Right side of a marking robot's tub, 100 a year, exposed to rain and paint. Coordinates in mm: x ahead of the rear axle, z above ground.

- Outer face 271 right of the middle from x -116 to 450, then straight to 69 from the middle at x 819. Floor underside at z 133.
- Welded to the floor's edge, a bulkhead at x 149, a nose deck with its underside at z 262, and a nose plate at x 819.
- A hood's lower edge hangs outside at z 303 up to x 454, rising to 340 at x 549; the wall must overlap it from within.
- A 240 wheel swivels about x 696 on the middle with 64 trail, and must pass underneath.
- A 16 axle passes at (0, 205); a separate inner plate holds it, with M8 at (±38, 232).
- Fender: M6 at x -90, 0, 90, z 292.
- Hood catch: 13 mm button at (311, 289), M4 15 either side.
- Guide rod: M6 at (278, 266). Paint hose bush: 12 hole at (370, 251).
- Socket: 19 body at (369, 221), M3 19 either side.
- A 5 mm control cable with fitted ends passes near (369, 290).

The wall is one laser-cut sheet of 3.04 mm 5052-H32 with a single upright bend of 28.7 degrees at x 450, so side and nose flank need no joint between them.

Its rim stands at z 311, ramping to 348, which is 8 mm above the hood's edge all along, so water running off the hood stays outside, except at the control cable's slot. The wheel's top is at z 240, so the lower edge arches from 133 up to 244 and clears it by at least 4 mm.

The axle's hole is 17 mm and carries nothing; the inner plate takes the torque. The control cable can't be threaded through a plain hole with its ends on. A 6 mm slot therefore runs down from the rim, turns, and opens into an 8 mm seat, where a slit grommet holds the cable. The slot lies open down to z 280, 23 mm below the hood's edge, so some rain and splash gets in there. It lands on the lid of the pump's bay, which is level and has no lip, and can run off it to the batteries alongside. The wall thus misses its overlap at the slot: once the cable is in, butyl tape must be stuck over the slot from within, close round the grommet. Every other hole is cut in the flat as well.

Rim, hem and tail end get a 0.3 mm break by hand before powder coating, since people reach over them.

The model, in CadQuery:

```python
"""Right wall."""

import math
import cadquery as cq

SHEET = 3.04
BEND_R = 4
CLEAR = {3: 3.4, 4: 4.5, 6: 6.6, 8: 9}
EDGE_BREAK = 0.3  # floor pan and walls are too long to tumble: their cut edges are brushed by hand, 0.2 to 0.5, before welding
HALF, TAIL, CORNER, NOSE, TAPER = 271, -116, 450, 822, 28.7
FLOOR, CHIN = 133, 244
RIM_LOW, RIM_HIGH, RIM_RAMP = 311, 348, (4, 112)
SKIRT_FOOT, SKIRT_KNEE, SKIRT_R = 18, 249, (40, 100)
SKIRT = (NOSE - SHEET - CORNER) / math.cos(math.radians(TAPER))
CATCH_X, CATCH_Z, CATCH_BUTTON, CATCH_PITCH = 311, 289, 14, 30
HOSE_HOLE = (370, 251)
HOSE_HOLE_D = 12
SOCKET, SOCKET_D, SOCKET_PITCH = (369, 221), 20, 38
KEYHOLE = (358, 283)
KEYHOLE_W = 6
SHEATH_HOLE = (369, 290)
SHEATH_HOLE_D = 8
TYRE_R = 205
AXLE_D = 16
CARRIER_PITCH = 76
CARRIER_BOLT_Z = 232
FENDER_BOLTS, FENDER_BOLT_Z = (-90, 0, 90), 292
GUIDE = (278, 266)


def turned_by(angle, length=1):
    return length * math.cos(math.radians(angle)), length * math.sin(math.radians(angle))


def side_plane():
    """Workplane on the wall's outer face: u ahead, v up; it extrudes to the right."""
    return cq.Workplane("XZ", origin=(0, -HALF, 0))


run, inward = turned_by(TAPER, SKIRT)
across, back = turned_by(TAPER, SHEET)
skirt = cq.Plane(origin=(CORNER, -HALF, 0), xDir=(run, inward, 0), normal=(inward, -run, 0))

# the folded sheet
middle = (FLOOR + RIM_HIGH) / 2
wall = (
    cq.Workplane("XY", origin=(0, 0, FLOOR))
    .polyline([
        (TAIL, -HALF),
        (CORNER, -HALF),
        (CORNER + run, -HALF + inward),
        (CORNER + run - back, -HALF + inward + across),
        (CORNER - SHEET * math.tan(math.radians(TAPER / 2)), -HALF + SHEET),
        (TAIL, -HALF + SHEET),
    ])
    .close()
    .extrude(RIM_HIGH - FLOOR)
    .edges("|Z")
    .edges(cq.selectors.NearestToPointSelector((CORNER, -HALF, middle)))
    .fillet(BEND_R + SHEET)
    .edges("|Z")
    .edges(cq.selectors.NearestToPointSelector((CORNER, -HALF + SHEET, middle)))
    .fillet(BEND_R)
)

# the low rim beside the bay
low_rim = (
    side_plane()
    .polyline([(TAIL, RIM_LOW), (CORNER, RIM_LOW), (CORNER, RIM_HIGH), (TAIL, RIM_HIGH)])
    .close()
    .extrude(2 * SHEET, both=True)
)
wall = wall.cut(low_rim)

# the rim's ramp and the arch over the caster
ramp = (
    cq.Workplane(skirt)
    .polyline([(-10, RIM_LOW), (RIM_RAMP[0], RIM_LOW), (RIM_RAMP[1], RIM_HIGH), (-10, RIM_HIGH)])
    .close()
    .extrude(4 * SHEET, both=True)
)
arch_outline = (
    cq.Sketch()
    .polygon([
        (-10, 0),
        (SKIRT + 10, 0),
        (SKIRT + 10, CHIN),
        (SKIRT_KNEE, CHIN),
        (SKIRT_FOOT, FLOOR),
        (-10, FLOOR),
        (-10, 0),
    ])
    .reset()
    .vertices(cq.selectors.NearestToPointSelector((SKIRT_FOOT, FLOOR, 0)))
    .fillet(SKIRT_R[0])
    .reset()
    .vertices(cq.selectors.NearestToPointSelector((SKIRT_KNEE, CHIN, 0)))
    .fillet(SKIRT_R[1])
    .reset()
)
arch = cq.Workplane(skirt).placeSketch(arch_outline).extrude(4 * SHEET, both=True)
wall = wall.cut(ramp).cut(arch)

# rim, hem and tail end; the nose end is welded
wall = (
    wall.edges("(not |Z) or <X")
    .filter(lambda edge: edge.Length() > 2 * SHEET)
    .chamfer(EDGE_BREAK)
)

holes = (
    side_plane()
    .pushPoints([(0, TYRE_R)])
    .circle(AXLE_D / 2 + 0.5)
    .pushPoints([(x, CARRIER_BOLT_Z) for x in (-CARRIER_PITCH / 2, CARRIER_PITCH / 2)])
    .circle(CLEAR[8] / 2)
    .pushPoints([(x, FENDER_BOLT_Z) for x in FENDER_BOLTS])
    .circle(CLEAR[6] / 2)
    .pushPoints([(CATCH_X, CATCH_Z)])
    .circle(CATCH_BUTTON / 2)
    .pushPoints([(CATCH_X + dx, CATCH_Z) for dx in (-CATCH_PITCH / 2, CATCH_PITCH / 2)])
    .circle(CLEAR[4] / 2)
    .extrude(2 * SHEET, both=True)
)
wall = wall.cut(holes)

# services of the spray head
services = (
    side_plane()
    .pushPoints([GUIDE])
    .circle(CLEAR[6] / 2)
    .pushPoints([HOSE_HOLE])
    .circle(HOSE_HOLE_D / 2)
    .pushPoints([SOCKET])
    .circle(SOCKET_D / 2)
    .pushPoints([(SOCKET[0] + dx, SOCKET[1]) for dx in (-SOCKET_PITCH / 2, SOCKET_PITCH / 2)])
    .circle(CLEAR[3] / 2)
    .extrude(2 * SHEET, both=True)
)
x, z = KEYHOLE
keyhole_drop = (
    side_plane()
    .pushPoints([(x, RIM_LOW)])
    .slot2D(2 * (RIM_LOW - z) + KEYHOLE_W, KEYHOLE_W, 90)
    .extrude(2 * SHEET, both=True)
)
keyhole_foot = (
    side_plane()
    .pushPoints([(x + 5, z)])
    .slot2D(2 * 5 + KEYHOLE_W, KEYHOLE_W)
    .extrude(2 * SHEET, both=True)
)
sheath_hole = (
    side_plane()
    .pushPoints([(SHEATH_HOLE[0], z + 4 + 7)])
    .slot2D(2 * 4 + SHEATH_HOLE_D, SHEATH_HOLE_D, 90)
    .extrude(2 * SHEET, both=True)
) if False else (
    side_plane()
    .pushPoints([(SHEATH_HOLE[0], z + 4)])
    .slot2D(2 * (SHEATH_HOLE[1] - z - 4) + SHEATH_HOLE_D, SHEATH_HOLE_D, 90)
    .extrude(2 * SHEET, both=True)
)
wall = wall.cut(services).cut(keyhole_drop).cut(keyhole_foot).cut(sheath_hole)

result = wall
```
